Two keystone jacks sit in each of these plates, at the front of a wall box. Datum: centre of the front face, y into the box, z up, mm.

Jack: opening 14.63x16.4; ledges 19.5 apart, 1.6 thick, backs at y 9.7, the lower one level with the opening's bottom edge. It swings in from behind, lower lug first, then its latch springs up. A cord's 50 N push is shared by both ledges; pull is also 50 N.

Base: the plate slides down into a groove 47.4 wide, 2.3 thick. In front is a window 40.4 wide; behind, to y 3.95, a slot 43.2 wide with its sill at z -11.25. The floor is at z -13.75. A central spring hook, 4.4 wide, holds it down: tip y 8.9, underside z 1.05, falling 20° rearward.

Cover: a rib at y 2.15 to 3.35 ends at z 11.4.

Indoors, UL 94V-0. We need 150,000 a year.

The jack fixes the openings and ledges; the plate has to carry them and stay in its groove. I mould it in rigid PVC, which reaches V-0. The main halves open front to back, and side cores above and below form the latch windows.

The flange, 46 x 25.5 x 2 mm, overlaps the window in front and the slot behind, so it can leave neither way. The frame is 42.8 mm wide, for 0.2 mm of play a side, and rests on the sill.

Each ledge takes 25 N across 15 mm. I make it about 3.6 mm tall, beyond the frame's rail: 25 x 15 / 8 = 47 Nmm over 1.5 mm³ is about 31 MPa, against a yield of about 45.

The divider is cored 5 mm wide for the hook, with a shelf just below the barb. A chamfer behind each opening's top edge clears the jack's nose as it swings, and the ledges have a 0.4 mm lead-in. Low wedges stand on the frame's top and underside.

The part in CadQuery (millimetres):

```python
"""Jack plate. The face lies on y = 0, the frame behind it."""

from math import radians, tan
import cadquery as cq

DRAFT = 0.6  # degrees, on slender features
PLAY = 0.2
SILL = 5
WEB = 1.6
PORT_W, PORT_H, PORT_PITCH = 14.63, 16.4, 23.2
LEDGE_GAP, LEDGE_T, LEDGE_LEAD, PLATE_DEPTH = 19.5, 1.6, 0.4, 9.7
SWING_H, SWING_D = 1.2, 1.6  # chamfer behind each port's top edge, for the jack's nose as it swings in
LEDGE_H = 3.7  # taller than the frame's rails, to bear a plug's push
RELIEF_H, RELIEF_D = 5, 0.8
FLANGE_W, FLANGE_H, FLANGE_T, FLANGE_R = 46, 25.5, 2, 1
FRAME_W, FRAME_H, DIVIDER_CORE = 42.8, 22.5, 5
WEDGES = [(-19.9, 1.2), (0, 5), (19.9, 1.2)]  # place, width
WEDGE_H, WEDGE_FROM, WEDGE_TO, WEDGE_LAND = 0.9, 4.3, 7.8, 0.6
PLATE_Z = SILL + FRAME_H / 2
SHELF_Z = 17


def lean(z, angle):
    """How far a drafted wall has moved in at height z."""
    return z * tan(radians(angle))


def latch_windows():
    """The windows in front of a plate's ledges, for each jack's fixed lug and spring latch."""
    return (
        cq.Workplane("XY", origin=(0, FLANGE_T, LEDGE_GAP / 2 - PLAY))
        .rarray(PORT_PITCH, 1, 2, 1)
        .box(
            PORT_W + 2 * PLAY,
            PLATE_DEPTH - LEDGE_T - FLANGE_T,
            (FLANGE_H - LEDGE_GAP) / 2,
            centered=(True, False, False),
        )
        .mirror("XY", union=True)
    )


def swing_chamfer(x):
    """The room behind a port's top edge, through which the jack's nose swings."""
    return (
        cq.Workplane("YZ", origin=(x, FLANGE_T, PORT_H - LEDGE_GAP / 2))
        .polyline([(0, 0), (0, SWING_H), (-SWING_D, 0)])
        .close()
        .extrude(PORT_W / 2, both=True)
    )


def drafted(section):
    """A drafted body from the flange's back to the plate's; section(d) is its outline where the draft has moved its walls by d: inwards for the frame, outwards for a hollow."""
    depth = PLATE_DEPTH - FLANGE_T
    far = section(lean(depth, DRAFT)).moved(cq.Location((0, 0, -depth)))
    return (
        cq.Workplane("XZ", origin=(0, FLANGE_T, 0))
        .placeSketch(section(0), far)
        .loft(ruled=True)
    )


def frame_section(d):
    """The frame's outline, which narrows towards the back."""
    return (
        cq.Sketch()
        .rect(FRAME_W - 2 * d, FRAME_H - 2 * d)
        .vertices()
        .fillet(FLANGE_R / 2 - d)
    )


def room_section(d):
    """The room for the right jack, with the reliefs in the outer wall."""
    inner = (PORT_PITCH - PORT_W) / 2 - d
    outer = (PORT_PITCH + PORT_W) / 2 + d
    top = LEDGE_GAP / 2 + d
    relief = LEDGE_GAP / 2 - RELIEF_H - d
    return cq.Sketch().polygon(
        [
            (inner, -top),
            (outer + RELIEF_D, -top),
            (outer + RELIEF_D, -relief),
            (outer, -relief),
            (outer, relief),
            (outer + RELIEF_D, relief),
            (outer + RELIEF_D, top),
            (inner, top),
            (inner, -top),
        ]
    )


def core_section(low, high):
    """The divider's core between two heights."""
    return lambda d: (
        cq.Sketch()
        .push([(0, (low + high) / 2)])
        .rect(DIVIDER_CORE + 2 * d, high - low + 2 * d)
    )


plate = (
    cq.Workplane("XZ")
    .rect(FLANGE_W, FLANGE_H)
    .extrude(-FLANGE_T)
    .edges("|Y")
    .fillet(1.5 * FLANGE_R)
    .faces("<Y")
    .edges()
    .fillet(FLANGE_R)
    .union(drafted(frame_section))
)

# ports, level with the lower ledge
ports = (
    cq.Workplane("XZ", origin=(0, 0, (PORT_H - LEDGE_GAP) / 2))
    .rarray(PORT_PITCH, 1, 2, 1)
    .rect(PORT_W, PORT_H)
    .extrude(-FLANGE_T)
)
plate = plate.cut(ports)

# rooms for the jacks, reliefs in the outer walls, and the cored divider with its shelf
room = drafted(room_section)
shelf_top = SHELF_Z - PLATE_Z
plate = (
    plate.cut(room)
    .cut(room.mirror("YZ"))
    .cut(drafted(core_section(shelf_top, LEDGE_GAP / 2)))
    .cut(drafted(core_section(-LEDGE_GAP / 2, shelf_top - WEB)))
    .cut(latch_windows())
)
for x in (-PORT_PITCH / 2, PORT_PITCH / 2):
    plate = plate.cut(swing_chamfer(x))

# a lead-in on the back of each ledge, and a bar along each row of them
plate = (
    plate.faces(">Y")
    .edges("|X")
    .filter(lambda edge: PORT_W < edge.Length() < PORT_PITCH)
    .chamfer(LEDGE_LEAD)
)
root, top, front = FRAME_H / 2 - PLAY, LEDGE_GAP / 2 + LEDGE_H, PLATE_DEPTH - LEDGE_T
bars = (
    cq.Workplane("YZ")
    .polyline([(front, root), (PLATE_DEPTH, root), (PLATE_DEPTH, top), (front + lean(top - root, DRAFT), top)])
    .close()
    .extrude(FRAME_W / 2 - FLANGE_R / 2 - PLAY, both=True)
    .mirror("XY", union=True)
)
plate = plate.union(bars)

# wedges, which lie behind the base's sill and the cover's rib
crest = FRAME_H / 2 + WEDGE_H
for x, width in WEDGES:
    wedges = (
        cq.Workplane("YZ", origin=(x, 0, 0))
        .polyline([(WEDGE_FROM, root), (WEDGE_TO, root), (WEDGE_FROM + WEDGE_LAND, crest), (WEDGE_FROM, crest)])
        .close()
        .extrude(width / 2, both=True)
        .mirror("XY", union=True)
    )
    plate = plate.union(wedges)

result = plate
```
